The brim of an adjustable leg socket hangs on metal struts. At each strut it needs a soft channel that keeps the metal off the skin and keeps the brim from wandering sideways.

Measure from the socket's axis and the base's top. The strut is a blade 42 wide and 5 thick; its inner face is hollow toward the limb, with a radius of 65, and 73.4 mm out at its middle; its top is 336 high. Its own padding ends at 278. The brim's foam lining has its inner face at 87 mm, outside the strut, and your part is sewn to it. A fabric roof will be sewn across the channel's top and rest on the strut.

When the strap is tight, the strut presses on the limb with about 120 N. The brim is lifted off for washing, so the strut must slide in and out from below. The outfit takes 600 a year.

The part is a strip of padded fabric, led from the lining round the limb's side of the strut and back to the lining. Sewn on at both ends, it makes a channel that is open below. A closed tube would put a second layer outside the strut for nothing.

It is 3 mm thick, which softens the blade's edges but hardly lowers the mean pressure: 120 N on 42 x 57 mm is 50 kPa. That is over ten times the 4.3 kPa or so that closes the skin's fine vessels, and skin doesn't bear it for hours. The wearer must slacken the strap whenever he or she sits, and at least once an hour, and the fitter must check the skin under each strut before the leg goes home. The middle follows the strut's inner face over 34°, with 0.2 mm to spare at its centre. The sides then turn outward past the blade's edges, with bends of 4.5 mm radius that don't crease the padding. Each ends in a flap 6 mm wide on the lining, for the seam.

The height runs from 279 to 336 mm. It begins about 1 mm above the strut's own padding, so hardly any metal is left bare and the two don't overlap into a ridge. Laid flat it is a plain strip, about 92 x 57 mm, cut without a tool.

CAD program (CadQuery, mm):

```python
"""Hip pocket. The z axis is the socket's, and the strut lies toward +x; z = 0 is the middle of the strip's height, 307.5 above the base's top."""

from math import acos, cos, degrees, radians, sin
import cadquery as cq

CUFF_LEAN = 10
STRUT_FOOT = (71, 7.5)
STRUT_T = 5
STRUT_TOP = 336
STRUT_RUN = [25, (200, 14.5), 25, (600, -8.5), 33, (300, 4)]  # straights, and bends toward the limb, up to the upright top
WING_R = 80.5
WING_T = 4.5
SKIN_T = 2
HIP_R = WING_R + WING_T + SKIN_T
POCKET_T = 3
POCKET_BOTTOM = 279
POCKET_TOP = STRUT_TOP
POCKET_ARC, POCKET_BEND, POCKET_FLAP = 17, 4.5, 4
HIP_POCKET = (HIP_R, 80)


def polar(r, angle):
    return r * cos(radians(angle)), r * sin(radians(angle))


def run_points(start, heading, run):
    """A flat path of straights (length) and tangent bends (radius, degrees to the left): each step's end, after the middle if it is a bend."""
    at, steps = cq.Vector(*start), []
    for step in run:
        if isinstance(step, tuple):
            radius, turn = step
            side = 90 if turn > 0 else -90
            centre = at + cq.Vector(*polar(radius, heading + side))
            steps.append([centre + cq.Vector(*polar(radius, heading - side + turn * k)) for k in (0.5, 1)])
            heading += turn
        else:
            steps.append([at + cq.Vector(*polar(step, heading))])
        at = steps[-1][-1]
    return steps


def webbing(start, heading, run, thickness, width):
    """A strap on edge, whose middle follows the run."""
    def face_of(middle, heading, run):
        """The face on the left of the run."""
        offset = thickness / 2
        shifted = [(s[0] - offset * (1 if s[1] > 0 else -1), s[1]) if isinstance(s, tuple) else s for s in run]
        first = middle + cq.Vector(*polar(offset, heading + 90))
        return [[first], *run_points(first.toTuple(), heading, shifted)]

    finish = run_points(start, heading, run)[-1][-1]
    back = heading + sum(s[1] for s in run if isinstance(s, tuple)) + 180
    run_back = [(s[0], -s[1]) if isinstance(s, tuple) else s for s in reversed(run)]
    outline = face_of(cq.Vector(*start), heading, run) + face_of(finish, back, run_back)

    first = outline[0][0]
    strap = cq.Workplane("XY").moveTo(first.x, first.y)
    for points in outline[1:]:
        if len(points) == 2:
            strap = strap.threePointArc(*(p.toTuple()[:2] for p in points))
        else:
            strap = strap.lineTo(points[0].x, points[0].y)
    return strap.close().extrude(width / 2, both=True)


STRUT_KNEE = run_points(STRUT_FOOT, 90 - CUFF_LEAN, STRUT_RUN)[-1][-1]
STRUT_CROWN = STRUT_KNEE.x
POCKET_R = STRUT_CROWN - STRUT_T - POCKET_T / 2 - 0.2


def pocket_run(lining, slope):
    """From one flap on the lining, in round the strut, and out to the other."""
    flap, root = lining - POCKET_T / 2, POCKET_R + POCKET_BEND
    aside = root * cos(radians(slope)) - 2 * POCKET_BEND
    turn = degrees(acos(aside / (flap - POCKET_BEND)))
    side = [(POCKET_BEND, -slope), (flap - POCKET_BEND) * sin(radians(turn)) - root * sin(radians(slope)), (POCKET_BEND, turn), (flap, POCKET_FLAP)]
    start = slope - turn - POCKET_ARC - POCKET_FLAP
    return polar(flap, start), start + 90, [*side[::-1], (POCKET_R, 2 * POCKET_ARC), *side]


result = webbing(*pocket_run(*HIP_POCKET), POCKET_T, POCKET_TOP - POCKET_BOTTOM)
```
